At each end of its 180° swing, a swivelling drive unit is stopped by a 12 mm steel pin that runs against a rubber sleeve (10 mm bore, 20 mm outside, 12 mm long). The part wanted here holds that sleeve under a 12 mm thick steel beam, which has a 12 mm hole for it, chamfered by 0.5 mm at the top. Counting down from the beam's underside, the moving pin's tip is at 4 mm and the plate that carries it at 17 mm. Above the beam, a bearing flange comes within 13 mm of the hole's axis. The wheels can press with 1,300 N, about 8 mm below the beam. With two in each cart, we need 240 a year.

The force acts on a short stub, so bending decides: 1,300 N × 8 mm gives about 10 N m. On a diameter of 9.9 mm, which the sleeve's bore allows, that is some 110 MPa, and C45 takes it without hardening.

The pin is turned from bar with three diameters. The middle one is 12.03 mm and 12 mm long, a press fit through the whole beam. Its lower edge is sharp, and the hole's chamfer leads it in. Above it is a head 16 mm across and 2 mm thick. It sets the depth when the pin is pressed in from above, and clears the bearing's flange by 5 mm.

The stub below is 13 mm long. It carries the whole sleeve, which is glued on, and still ends 4 mm above the moving plate. No clip or screw is needed that could work loose under the blows.

The model, in CadQuery:

```python
"""Buffer pin."""

import cadquery as cq

PIN_PRESS = 0.03
RUN = 0.1  # play of the stub in the sleeve's bore
STOP_D = 12
STOP_L = 13
BUFFER_BORE = 10
BEAM = 12


def make_buffer_pin(edge=0.5):
    """Pressed through the beam; it takes the stop pin's blow through a rubber sleeve. z = 0 is the beam's top, and its underside is at -12."""
    stub = (
        cq.Workplane("XY", origin=(0, 0, -BEAM - STOP_L))
        .circle((BUFFER_BORE - RUN) / 2)
        .extrude(STOP_L)
        .faces("<Z")
        .edges()
        .chamfer(edge)
    )
    shank = cq.Workplane("XY", origin=(0, 0, -BEAM)).circle((STOP_D + PIN_PRESS) / 2).extrude(BEAM)
    head = cq.Workplane("XY").circle(16 / 2).extrude(2).edges("%CIRCLE").chamfer(edge)
    return shank.union(stub).union(head)


result = make_buffer_pin()
```
